- Gives the foot of a cast epoxy operating rod a metal thread. The rod works the contact of a 12 kV vacuum breaker.
- Datum: the rod's foot face. The rod is 30 mm across, with a 32 mm hexagon on its lowest 16 mm. Liquid resin is pressed into the mould round the insert.
- A steel push rod screws in, M12, 18 mm deep. A lock nut, 18 mm across flats, tightens against the foot.
- A live metal stud begins 106 mm above the datum; this end is earthed.
- Load: 2,080 N upward when the breaker is closed, and 170 N pulling it out of the resin when open, with a jerk at each opening. 10,000 operations.
- Indoors in a sealed pole, −40 to +40 °C.
- Quantity: 1,800 a year.

This is a threaded anchor that is pushed into the resin when closed and pulled out of it when open. I make it a blind nut, turned from 20 mm brass bar.

At 20 mm it leaves 5 mm of resin round it in the 30 mm rod, and the lock nut bears on brass. The closed end keeps resin out of the thread. The M12 thread is 20 mm deep, 2 mm more than the push rod needs, and 28 mm of length leaves room for the drill's point.

The end face takes the thrust at about 2,080 / 314 mm² = 6.6 MPa. The waist is 18 mm across and 7 mm long; its step holds the 170 N pull at 170 / 60 mm² = 2.8 MPa; the jerk is still to be tested. The inner edge is rounded to 1.5 mm, as it faces the live stud.

If the insert were smooth all round, only the resin's bond would stop it from turning when the lock nut is tightened, to about 40 N m for M12. So the 14 mm below the waist has a straight knurl of 1 mm pitch. It is cut 0.5 mm deep, not rolled, so that the insert stays 20 mm across. The resin round the knurl, 880 mm² at a radius of 10 mm, carries 40,000 / (880 × 10) = 4.5 MPa in shear, which cast epoxy bears easily.

CAD program (OpenSCAD, mm):

```openscad
// Rod insert.

$fn = 96;

// thread, across, long, thread depth
INSERTS = [
    [4, 8, 12, 8],
    [6, 12, 16, 11],
    [8, 14, 24, 18],
    [10, 18, 28, 21],
    [12, 20, 28, 20]
];
PITCHES = [[3, 0.5], [4, 0.7], [5, 0.8], [6, 1], [8, 1.25], [10, 1.5], [12, 1.75]];
TAP_DRILLS = [[3, 2.5], [4, 3.3], [5, 4.2], [6, 5], [8, 6.8], [10, 8.5], [12, 10.2]];

thread = 12;
corner = 1.5;
knurl = 1; // pitch
eps = 0.01;

// A tapped hole along z, open at z = 0; the drill goes two pitches deeper.
module tap_blind(thread, depth) {
    core = lookup(thread, TAP_DRILLS) / 2;
    floor_z = depth + 2 * lookup(thread, PITCHES);
    rotate_extrude()
        polygon([
            [0, -eps],
            [thread / 2, -eps],
            [thread / 2, depth],
            [core, depth],
            [core, floor_z],
            [0, floor_z + 0.6 * core]
        ]);
}

// A bar with a straight knurl cut into it; the grooves have 90 degree flanks.
module knurled_bar(across, length) {
    teeth = round(PI * across / knurl);
    linear_extrude(height = length)
        polygon([
            for (k = [0 : 2 * teeth - 1])
                [cos(180 * k / teeth), sin(180 * k / teeth)] * (across / 2 - (k % 2) * knurl / 2)
        ]);
}

// The outside of a cast-in nut, with a knurl and a waist for the resin to grip.
module insert_body(across, length) {
    r = across / 2;
    waist = r - 1;
    knurled_bar(across, length / 2);
    rotate_extrude()
        polygon([
            [0, 0],
            [waist, 0],
            [waist, 3 * length / 4],
            [r, 3 * length / 4],
            for (a = [0 : 3.75 : 90])
                [r - corner + corner * cos(a), length - corner + corner * sin(a)],
            [0, length]
        ]);
}

size = [for (row = INSERTS) if (row[0] == thread) row][0];

difference() {
    insert_body(size[1], size[2]);
    tap_blind(thread, size[3]);
}
```
